- One sheet of a servo motor's stator, stacked 150 mm long. It carries the magnets' flux round the coils.
- Datum: the shaft axis, with one coil centred on 0°.
- Rotor: eight poles, 62 mm over the magnets, 62.6 mm over their band; 0.9 T peak in the gap, 2.2 mWb a pole; up to 2,000 rpm (133 Hz).
- Coils: twelve, each round its own tooth, 24 turns of 1.26 mm wire, laid by a 3 mm needle entering from the bore.
- Housing: aluminium, bore 105 mm, which must still grip the stack at 130 °C.
- Round key, 3 mm, on the rim at 30°.
- Quantity: 120,000 sheets a year.

120,000 sheets a year justify a progressive die. M400-50A in 0.5 mm keeps eddy losses down at 133 Hz, and 300 sheets make the 150 mm.

The bore is 64 mm, 0.7 mm clear of the rotor's band. Each tooth gathers flux from 16.8 mm of bore at about 0.74 T on average. At 9 mm wide it runs at 0.74 × 16.8 / 9 = 1.4 T. The thinnest iron behind a slot is 4.8 mm, and half a pole's flux gives 1.5 T there.

Slot mouths are 4 mm wide, which lets the 3 mm needle in. The slot floor is cut in two flats that follow the teeth, so the wire can lie square.

The outside is 105.2 mm, 0.2 mm over the housing's bore, for a shrink fit that outlasts the heat. The key's notch sits behind a tooth, where the ring is 6.4 mm thick, and also lines up the sheets in stacking.

The part in CadQuery (millimetres):

```python
"""Stator lamination."""

from math import cos, radians, sin, tan
import cadquery as cq

STATOR_SHRINK = 0.2  # steel in aluminium: 0.07 is left with the housing at 130 C, when the thermistors trip
TEETH = 12
SHEET_T = 0.5
STATOR_D, STATOR_BORE = 105, 64
TOOTH_W, TOOTH_ROOT = 9, 46.2
SLOT_MOUTH, SLOT_ROOF, SLOT_R = 4, 33.2, 1  # the mouth, and a lane as wide between the coils, pass the winder's 3 mm needle
HALF_PITCH = 180 / TEETH
STATOR_PIN_D = 3
STATOR_PIN_ANGLE = 30
PIN_NOTCH_D = STATOR_PIN_D + 0.1


def polar(r, angle):
    return r * cos(radians(angle)), r * sin(radians(angle))


def spun(point, angle):
    """A point turned about the origin."""
    (c, s), (x, y) = polar(1, angle), point
    return x * c - y * s, x * s + y * c


STATOR_PIN_AT = polar(STATOR_D / 2, STATOR_PIN_ANGLE)


def slot_floor():
    """The three corners at the bottom of a slot that lies along +X."""
    x, y = spun((TOOTH_ROOT, TOOTH_W / 2), -HALF_PITCH)
    return [(x, y), (TOOTH_ROOT / cos(radians(HALF_PITCH)), 0), (x, -y)]


ROOF_HALF = SLOT_ROOF * tan(radians(HALF_PITCH)) - TOOTH_W / 2 / cos(radians(HALF_PITCH))
SLOT_NECK = [(STATOR_BORE / 2 - 1, -SLOT_MOUTH / 2), (SLOT_ROOF, -SLOT_MOUTH / 2), (SLOT_ROOF, -ROOF_HALF)]
SLOT_OUTLINE = SLOT_NECK + slot_floor() + [(x, -y) for x, y in reversed(SLOT_NECK)]

slot = (
    cq.Workplane("XY")
    .polyline(SLOT_OUTLINE)
    .close()
    .extrude(SHEET_T)
    .edges("|Z")
    .filter(lambda e: e.Center().x > TOOTH_ROOT - 1)  # the corners of the slot floor
    .fillet(SLOT_R)
)

lamination = (
    cq.Workplane("XY")
    .circle((STATOR_D + STATOR_SHRINK) / 2)
    .circle(STATOR_BORE / 2)
    .extrude(SHEET_T)
)
for i in range(TEETH):
    lamination = lamination.cut(slot.rotate((0, 0, 0), (0, 0, 1), (2 * i + 1) * HALF_PITCH))

# also lines the sheets up in the stacking fixture
pin_notch = cq.Workplane("XY").moveTo(*STATOR_PIN_AT).circle(PIN_NOTCH_D / 2).extrude(SHEET_T)

result = lamination.cut(pin_notch)
```
